A CO2 incubator has a port in its side for probe leads, a steel tube of 37 mm bore that ends 3 mm inside the cabinet's outer face, within a trim ring of 40 mm bore. When no lead is in use the port needs a closure that is fitted and pulled out by hand and stands at most 19 mm out from the cabinet, yet lets out the 0.64 L/s of gas that an open dosing valve feeds in, because the chamber's glass door is estimated to lift off its gasket at 0.45 kPa. It meets humid air at 37 °C, dry heat at 145 °C and 70% ethanol, and 1,000 are needed a year.

The closure must stay in the tube and still leak on purpose. A 10 mm hole in its inner end does the second job. The jet narrows to about 0.62 of the hole, so 0.64 L/s leaves at 13 m/s and needs 0.5 x 1.15 x 13² = 97 Pa, well under 0.45 kPa. A 5 mm hole would need sixteen times as much and lift the glass.

Silicone bears 145 °C and ethanol, and it is soft enough to seal by its own squeeze. The outside tapers from 40.4 to 36.4 mm over 32 mm. Pushed halfway in, the plug is squeezed by 0.7 mm a side at the tube's mouth. The other half is left to grip, and stands 13 mm out from the cabinet.

The plug is hollow and open outward, with a wall of about 5 mm that can give as it goes in. Both tapers let it leave the compression mould and its core.

The model, in CadQuery:

```python
"""Port plug."""

import cadquery as cq

T = 1.5
PORT_D = 40
PLUG_L = 32
BREATHER = 10

r = PORT_D / 2 - T
plug = (
    cq.Workplane("XZ")
    .polyline([
        (BREATHER / 2, PLUG_L),
        (r - 0.3, PLUG_L),
        (r + 1.7, 0),
        (r - 3.5, 0),
        (r - 5, PLUG_L - 4),
        (BREATHER / 2, PLUG_L - 4),
    ])
    .close()
    .revolve(360, (0, 0, 0), (0, 1, 0))
)

result = plug
```
